- The wheel drives the hollow input of a robot's forearm reducer from a motor beside it.
- Pinion: module 1.5, 28 teeth, 20 degrees, 12 mm wide, at 51 mm centres.
- Reducer input (datum: its end face and axis): 49.96 mm outside, 36 mm bore, six M3 threads on a 43 mm circle. It stands 7 mm out of the reducer's case.
- A 34 mm tube passes through the middle at another speed and must not touch.
- Room: a case of 68 mm bore, whose end wall is 16 mm from the datum face. Screw heads must fit in too.
- Peak torque 5 N m at up to 3,300 rpm, in fluid grease.
- 40 a year.

Centres of 51 mm at module 1.5 call for 68 teeth in all, so the wheel has 40, on a 60 mm pitch circle. The tooth force is 5 / 0.03 = 167 N. Over 12 mm of width that bends the teeth with only about 24 MPa, so wear at speed decides the material: 42CrMo4, turned and then hobbed.

A collar 3 mm high with a 50 mm bore slips over the reducer's input and centres the wheel, so the six screws only clamp. The collar is 55 mm outside, below the 56.25 mm root circle, and the hob runs out over it freely.

The 36 mm bore clears the tube by 1 mm all round. Behind the 12 mm body, 4 mm remain to the case wall: 3 for the M3 heads and 1 to run free.

The model, in FreeCAD:

```python
"""J4 wheel. Z is its axis; the screw heads bear on z = 0, and the end face of the reducer's input, the datum, lies at z = 12."""

import math
import FreeCAD as App
import Part
from FreeCAD import Vector


def circle_of(pcd, count, start=0):
    """Places on a bolt circle."""
    turns = [math.radians(start + 360 * k / count) for k in range(count)]
    return [(pcd / 2 * math.cos(a), pcd / 2 * math.sin(a)) for a in turns]


CLEAR = {3: 3.4, 4: 4.5, 5: 5.5, 6: 6.6, 8: 9, 10: 11, 12: 13.5, 16: 17.5, 20: 22, 36: 39}  # ISO 273
LEAD_IN = 0.5
J4_BORE = 36
J4_INPUT_PILOT = 50
COLLAR = 3
J4_WHEEL_SCREWS = circle_of(43, 6)
J4_MODULE = 1.5
J4_WHEEL = 40
J4_GEAR_WIDTH = 12
BACKLASH = 0.1


def broken(profile, edge=LEAD_IN):
    """A turned profile (r, z), drawn anticlockwise, with its square outer corners chamfered."""
    points, out = [Vector(r, z, 0) for r, z in profile], []
    for before, here, after in zip(points[-1:] + points, points, points[1:] + points[:1]):
        a, b = (here - before).normalize(), (after - here).normalize()
        square = edge and here.x > 0 and a.cross(b).z > 0.99 and min((here - before).Length, (after - here).Length) > 2 * edge
        out += [here - a * edge, here + b * edge] if square else [here]
    return [(p.x, p.y) for p in out]


def turn(profile, edge=LEAD_IN):
    """Revolves a profile (r, z) about Z."""
    points = [Vector(r, 0, z) for r, z in broken(profile, edge)]
    face = Part.Face(Part.makePolygon(points + points[:1]))
    return face.revolve(Vector(0, 0, 0), Vector(0, 0, 1), 360)


def cut_teeth(blank, module, teeth, start, end):
    """Involute teeth of 20 degrees, one of them on +X."""
    pitch, pressure = module * teeth / 2, math.radians(20)
    base, root, tip = pitch * math.cos(pressure), pitch - 1.25 * module, pitch + 1.1 * module

    def flank(r, side):
        roll = math.acos(min(base / r, 1))
        half = (math.pi * module / 2 - BACKLASH) / (2 * pitch) + math.tan(pressure) - pressure - math.tan(roll) + roll
        angle = math.pi / teeth + side * (math.pi / teeth - half)
        return Vector(r * math.cos(angle), r * math.sin(angle), start)

    low = max(base, root)
    middle = 0.6 * low + 0.4 * tip
    edges = [
        Part.Arc(flank(low, -1), flank(middle, -1), flank(tip, -1)).toShape(),
        Part.LineSegment(flank(tip, -1), flank(tip, 1)).toShape(),
        Part.Arc(flank(tip, 1), flank(middle, 1), flank(low, 1)).toShape(),
    ]
    if low > root:
        edges.append(Part.LineSegment(flank(low, 1), flank(root, 1)).toShape())
    edges.append(Part.LineSegment(flank(root, 1), flank(root, -1)).toShape())
    if low > root:
        edges.append(Part.LineSegment(flank(root, -1), flank(low, -1)).toShape())
    gap = Part.Face(Part.Wire(edges)).extrude(Vector(0, 0, end - start))
    return blank.cut([gap.rotated(Vector(0, 0, 0), Vector(0, 0, 1), 360 * k / teeth) for k in range(teeth)])


def tip_r(module, teeth):
    return module * (teeth + 2) / 2


J4_WHEEL_BLANK = [(J4_BORE / 2, 0), (tip_r(J4_MODULE, J4_WHEEL), 0), (tip_r(J4_MODULE, J4_WHEEL), J4_GEAR_WIDTH), (27.5, J4_GEAR_WIDTH), (27.5, J4_GEAR_WIDTH + COLLAR),
                  (J4_INPUT_PILOT / 2, J4_GEAR_WIDTH + COLLAR), (J4_INPUT_PILOT / 2, J4_GEAR_WIDTH), (J4_BORE / 2, J4_GEAR_WIDTH)]

# Half a tooth round, so that the seam of the blank falls in a gap and splits no tooth
wheel = turn(J4_WHEEL_BLANK).rotated(Vector(0, 0, 0), Vector(0, 0, 1), 180 / J4_WHEEL)
wheel = wheel.cut([Part.makeCylinder(CLEAR[3] / 2, J4_GEAR_WIDTH, Vector(x, y, 0)) for x, y in J4_WHEEL_SCREWS])
wheel = cut_teeth(wheel, J4_MODULE, J4_WHEEL, 0, J4_GEAR_WIDTH)

result = wheel
Part.show(result)
```
